This part sets the length of a toggle link in a sheet metal brake, so that the clamp suits the sheet's thickness. Sizes are in mm along the link from its lower pivot, at the shortest setting.

- Below it is an aluminium block with an M8 thread from 12 to 32. A soft plug presses on the thread at 25 and holds the setting.
- Above it is an aluminium head. Its foot is at 42, and a blind bore of 14 ends in a flat floor at 48.5. A 2.5 pin crosses the bore at 44.8, 6 off centre.
- A fitter must lengthen the link by up to 3.2, in steps of about 0.2, with the link in place. The arms on both sides reach up to about 36.
- Load: 3.5 kN of thrust. When the clamp opens, the link is pulled and must hold together.
- Used outdoors; 3,200 a year.

The stem is a jack screw: M8 in the block, and a plain piston that turns in the head. One flat of its hexagon moves it 1.25 / 6 = 0.21, which is the fine step asked for.

The thread reaches down to 16. Turned out by 3.2, it still has 12 of full thread in the block and still passes the plug. The hexagon, 14 across and 4.5 high, starts at 37, just above the arms, so a spanner can swing there.

The piston is 13.9 in diameter and bears on the floor of the bore with 3,500 / 135 = 26 MPa, which suits aluminium. A groove 3 wide takes the 2.5 cross pin, so the stem turns freely but cannot pull out.

The thinnest place is the 6.2 relief above the thread: 3,500 / 30.2 = 116 MPa. It is turned from 14 hexagon bar, which leaves the spanner flats as they are, in free-cutting steel, and zinc plated against rain.

The model, in OpenSCAD:

```openscad
// Link stem.

$fn = 96;

slip_play = 0.1;
stem_thread = 8;
stem_tip = 16;
stem_af = 14;
stem_hex_z = 37;  // above the arms, so that a spanner swings freely
stem_hex_h = 4.5;
stem_lead = 0.8;
stem_relief_d = 6.2;
stem_relief_w = 2.5;
piston_bore = 14;
piston_top = 48.5;  // the stem bears on the floor of the head's bore
piston_lead = 0.4;
stem_groove_d = 9;
stem_groove_top = 46.3;
stem_groove_w = 3;

module hexagon() {
    translate([0, 0, stem_hex_z])
        linear_extrude(stem_hex_h)
            circle(r = stem_af / 2 / cos(30), $fn = 6);
}

module turned() {
    thread_r = stem_thread / 2;
    relief_r = stem_relief_d / 2;
    piston_r = (piston_bore - slip_play) / 2;
    groove_r = stem_groove_d / 2;
    step_z = stem_hex_z + stem_hex_h / 2;  // hidden inside the hexagon

    rotate_extrude()
        polygon([
            [0, stem_tip],
            // M8
            [thread_r - stem_lead, stem_tip],
            [thread_r, stem_tip + stem_lead],
            [thread_r, stem_hex_z - stem_relief_w],
            // the thread's relief
            [relief_r, stem_hex_z - stem_relief_w],
            [relief_r, step_z],
            [piston_r, step_z],
            // the dowel's groove
            [piston_r, stem_groove_top - stem_groove_w],
            [groove_r, stem_groove_top - stem_groove_w],
            [groove_r, stem_groove_top],
            [piston_r, stem_groove_top],
            [piston_r, piston_top - piston_lead],
            [piston_r - piston_lead, piston_top],
            [0, piston_top]
        ]);
}

union() {
    hexagon();
    turned();
}
```
